I need the plate that joins a drone's 35 mm outrunner motor to a plywood bulkhead, 1,000 a year.

Datum is the shaft axis on the bulkhead's rear face. The bulkhead has four M3 nuts on a 21 mm radius, on the diagonals. Between them are air vents 18 mm wide, upright and level, and a 32 mm centre hole; please keep the vents as open as you can. The motor's base has four M3 threads on the same diagonals, one pair 19 mm apart and the other 25 mm. Its shaft stands 2 mm proud of the base and carries an 8.4 mm clip there.

The motor must come out aft with your part attached, through a rounded square of 46 mm with 17 mm corners, with the outer screws reached past the motor. Torque peaks at 0.4 N m and thrust at 17 N. Cooling air and dust pass over it.

All eight holes lie on two diagonals, so the part becomes a flat cross. It is laser-cut from 2.5 mm 5052 aluminium, with no tool to pay for, then tumbled and anodised.

The arms are 7.5 mm wide and lie between the air vents. They end 24.75 mm from the axis; the opening's corners reach 25.5 mm, so the cross passes out with the motor. The outer screws sit at 21 mm. A 5.5 mm head there clears the 17.5 mm motor radius by 0.75 mm, so a straight key reaches it.

The hub is 24 mm across, with 3 mm fillets into the arms. A 10 mm centre hole clears the shaft's clip, and the 2.5 mm thickness is just more than the shaft's 2 mm projection.

Loads are small. Torque gives 0.4 / (4 x 0.021) = 4.8 N per outer screw. A quarter of the thrust, 8.5 mm out from the wider motor holes, bends the net section there to about 8 MPa.

The model, in OpenSCAD:

```openscad
// Cross mount.

$fn = 96;

M3_CLEAR = 3.4;
MOUNT_T = 2.5;
MOUNT_R = 21;
MOUNT_ARM = 7.5;
MOUNT_HUB = 24;
MOTOR_HOLES = [19, 25];  // four M3 of a 35 mm outrunner
SHAFT_D = 5;
MOUNT_HOLES = [for (a = [45:90:315]) MOUNT_R * [cos(a), sin(a)]];
BASE_HOLES = [for (k = [0:3]) MOUNT_HOLES[k] / MOUNT_R * MOTOR_HOLES[k % 2] / 2];

module slot(length, width) {
    hull()
        for (x = [-length / 2, length / 2])
            translate([x, 0])
                circle(d = width);
}

module plan() {
    difference() {
        offset(r = -3) offset(delta = 3)
            union() {
                circle(d = MOUNT_HUB);
                for (angle = [45, 135])
                    rotate(angle)
                        slot(2 * MOUNT_R, MOUNT_ARM);
            }
        circle(r = SHAFT_D);
        for (p = concat(MOUNT_HOLES, BASE_HOLES))
            translate(p)
                circle(d = M3_CLEAR);
    }
}

linear_extrude(height = MOUNT_T)
    plan();
```
